This ring is the outer shell of a small electric motor whose outside turns. It carries 14 magnets on its inner wall and closes their magnetic circuit.

Take the underside of the aluminium bell cap as the datum and measure downward. The cap is 28 mm across. Its spigot, 25.64 mm across, reaches 3.7 mm down into the ring and is pressed and bonded there. Fourteen notches in the spigot's end, 1.5 mm deep, take the tops of the magnets. The magnets, 1.5 mm thick, 4.2 mm wide and 16 mm long, lie from 2.2 to 18.2 mm. They run 0.3 mm clear of a 22 mm stator. The fixed motor base begins at 20.5 mm and must not be touched.

The field at the magnets is about 1 T. Top speed is 9,500 rpm, and each magnet weighs 0.75 g. Expect damp grass and dust. Volume: 12,000 a year.

The bore follows from the stack inside it: 22 + 2 x (0.3 + 1.5) = 25.6 mm. That also gives the cap's spigot 0.04 mm of press.

The ring has to be magnetic, so it is mild steel. Half of each magnet's flux turns sideways through the wall: 1 T x 2.1 mm / 1.2 mm = 1.75 T, which mild steel still carries. The 1.2 mm wall brings the outside to 28 mm, flush with the cap.

Speed hardly loads the ring. At 9,500 rpm each magnet pulls outward with about 9 N, which makes roughly 1 MPa of hoop stress. The ring's own mass adds about 1.4 MPa. Mild steel yields at 235 MPa.

The ring is 19.7 mm long. It covers the magnets with 1.5 mm to spare and stays 0.8 mm off the base. It is turned and bored from tube in one chucking, which keeps bore and outside concentric for balance. A 0.3 mm chamfer at the upper bore edge leads the spigot in. Nickel plating keeps rust off.

The model, in CadQuery:

```python
"""Flux ring.

z = 0 is the ring's lower end, 19.7 mm below the cap's underside, and z points up to the cap.
RING_Z, TUBE_TOP and CAP_Z are heights above the underside of the motor base.
"""

import cadquery as cq

BREAK = 0.3  # chamfer at the upper bore edge, which leads the spigot in
MOTOR_D = 28
TUBE_TOP = 24
STATOR_D = 22
AIR_GAP = 0.3
MAGNET_T = 1.5
RING_BORE = STATOR_D + 2 * (AIR_GAP + MAGNET_T)
RING_Z = 4.8
SPRING_FITTED = 0.5
CAP_Z = TUBE_TOP + SPRING_FITTED
RING_H = CAP_Z - RING_Z

flux = (
    cq.Workplane("XY")
    .circle(MOTOR_D / 2)
    .circle(RING_BORE / 2)
    .extrude(RING_H)
    .faces(">Z")
    .edges(cq.selectors.RadiusNthSelector(0))
    .chamfer(BREAK)
)

result = flux
```
